A drone's cargo bay has a doorway in its side, closed by one hinged door that must keep out rain. Datum: middle of the doorway, in the plane of its edge; x toward the latches, z up, outward positive, in mm.
- Edge: 566 wide, 355 high. It carries a soft seal, which leaves 539 x 344 clear and works best with the door's inner face 8 outward.
- Steel hinges: pivot at x -330.5, 12.7 outward, at z -142.5 and +32.5. Each has two 4.1 mm holes, 16 from the pivot and ±15 in height.
- Latches: at x 315 and the same heights, in 11 mm holes. Their sockets sit in the aluminium frame, and give the studs 0.5 play each way.
- Cargo is strapped down, and doesn't lean on the door.
- Sun, rain, rotor downwash, -10 to +40 °C.
- 100 a year.

The seal pushes all round, but the door is held only at its two sides, 645 mm apart. A flat plastic sheet would bow out in between and leak. The middle is therefore formed inward as a pan, 520 x 325 mm and 30 deep, which stiffens the door without ribs or extra parts. It stays clear of the seal, and its sides slope by 1 in 10, so it swings in freely and leaves the mould.

ASA of 1.6 mm resists sun and rain. Thermoforming gives pan and rim in one piece, with a mould that 100 doors a year can pay for.

The flat rim, 662 x 393 mm overall, covers the seal and reaches out to the hinges and latches. Its rivet holes are drilled and its latch slots milled to their places. The slots are level, 11 high and 15 long, so that the latches can slide 2 mm each way. Round holes would bind: over the 630 mm from hinge rivets to latches, ASA shrinks 1.3 mm more than the aluminium frame from 20 to -10 °C, and grows 2.2 mm more at 70 °C in the sun, while the latches alone give only 0.5. With the slots they give 2.5. The slots lie outside the seal, so they let no rain into the bay. They hold the snap-in latches only above and below, which needs a pull test on the open door. The upper fixings lie 164 mm below the top edge, so the seal's upper corners depend on the pan's stiffness. They need a water test.

The model, in build123d:

```python
"""Cargo door. Its pan stiffens it against the seal. Z = 0 is the rim's inner face, 8 outward from the brief's datum; Z points outward, and Y down."""

from functools import cache
from build123d import *

CUT = Mode.SUBTRACT
BOTH = (1, -1)
RIVET_HOLE = 4.1
BOND_LINE = 0.1
TUB = [(85, 560, 258), (310, 686, 270)]
POD_FLOOR_Z = TUB[0][0]
POD_BLEND = 7
BOX = 25
CRADLE_X = 315
CRADLE_Y = 302.5
POST_FACE = CRADLE_Y + BOX / 2
COAMING_TOP = 440
DOOR_X = (-326, 336)
DOOR_Z = (66, 459)
DOOR_Y = POST_FACE + 3
DOOR_T = 1.6
DOOR_PAN = (520, 325, 30)
DOOR_FITTING_Z = (120, 295)
HINGE_R = 3
HINGE_HOLE = (16, 15)
CUP_D = 11
LATCH_SLIDE = 2  # each way, since ASA grows and shrinks more than the frame


def drafted(y, z, width, length, height, corner, slope):
    """A block with round corners that stands on z about (0, y), and narrows by slope toward its other end."""
    with BuildPart() as block:
        for rise in (0, height):
            with BuildSketch(Plane.XY.offset(z + rise)), Locations((0, y)):
                RectangleRounded(width - 2 * slope * abs(rise), length - 2 * slope * abs(rise), corner)
        loft(ruled=True)
    return block.part


def flange_root(body, z):
    return next(face for face in body.faces() if abs(face.center().Z - z) < 0.01 and face.inner_wires()).inner_wires()[0].edges()


DOOR_MIDDLE, HINGE_AXIS = (POD_FLOOR_Z + COAMING_TOP) / 2, (-CRADLE_X - BOX / 2 - HINGE_R, DOOR_Y + DOOR_T + BOND_LINE + HINGE_R)  # the flaps are bedded on sealant
HINGE_RIVET_Z = [z + s * HINGE_HOLE[1] for z in DOOR_FITTING_Z for s in BOTH]
DOOR_HOLES = [(Pos(HINGE_AXIS[0] + HINGE_HOLE[0], DOOR_MIDDLE - z, DOOR_T), RIVET_HOLE, 5) for z in HINGE_RIVET_Z]


@cache
def door_body(wall=0):
    """The door as a solid that runs on beyond its flange, or the room outside its pan. It lies with its outside up."""
    length, height, depth = DOOR_PAN
    with BuildPart() as body:
        add(drafted(0, wall, length - 2 * wall, height - 2 * wall, -depth, 24 - wall, 0.1))
        fillet(body.edges().group_by(Axis.Z)[0], 8 - wall)
        with BuildSketch(Plane.XY.offset(wall)), Locations((sum(DOOR_X) / 2, DOOR_MIDDLE - sum(DOOR_Z) / 2)):
            RectangleRounded(DOOR_X[1] - DOOR_X[0] + 2 * wall, DOOR_Z[1] - DOOR_Z[0] + 2 * wall, 16)
        extrude(amount=3, taper=-3)
        fillet(flange_root(body, wall), POD_BLEND + wall)
    return body.part


outside = door_body()
inside = door_body(DOOR_T)
holes = DOOR_HOLES

with BuildPart() as piece:
    add(outside)
    add(inside, mode=CUT)
    add([place * Solid.make_cylinder(d / 2, depth + 2, Plane.XY.offset(-depth)) for place, d, depth in holes], mode=CUT)
    with BuildSketch():  # latch slots
        with Locations(*[(CRADLE_X, DOOR_MIDDLE - z) for z in DOOR_FITTING_Z]):
            SlotCenterToCenter(2 * LATCH_SLIDE, CUP_D)
    extrude(amount=2 * DOOR_T, both=True, mode=CUT)

result = piece.part
```
